A drone's camera cradle tilts on two M3 screws, one at each side. On each screw this part fills the 5.0 mm between the cradle's side plate and the inner ring of a small ball bearing, and a lock nut clamps the whole row. The inner ring is 4.1 mm across. Around it the bearing's outer ring stands still, set back 0.4 mm, and nothing may rub on it. The cradle weighs about 245 g. We need 2,000 a year for use outdoors.

The part works in compression and sets where the cradle sits between its bearings, so its length matters most. I turn it from free-cutting brass, drill it and part it off in one chucking, which keeps its ends square to the bore. Plastic would creep under the nut and let the row go slack. Nickel plating keeps the brass from tarnishing outdoors.

The length is 5.0 mm and the bore 3.2 mm, a free fit on the screw. The outside is 4.6 mm, which covers the whole face of the inner ring and leaves a 0.7 mm wall. It reaches slightly past that ring, but the outer ring lies 0.4 mm further back, so the two don't touch.

The part in CadQuery (millimetres):

```python
"""Pivot sleeve."""

import cadquery as cq

M3_CLEAR = 3.2
SHIM_D = 4.6
SHEET = 2
PIVOT_FLANGE_T = 0.6
PIVOT_PROUD = 0.4
BEAM_GAP = PIVOT_FLANGE_T + PIVOT_PROUD
FORK_Y = 77.5
CHEEK_Y = 69.5
SLEEVE_L = FORK_Y - CHEEK_Y - SHEET - BEAM_GAP


def ring(bore, outside, length):
    return cq.Workplane("XY").circle(outside / 2).circle(bore / 2).extrude(length)


result = ring(M3_CLEAR, SHIM_D, SLEEVE_L)
```
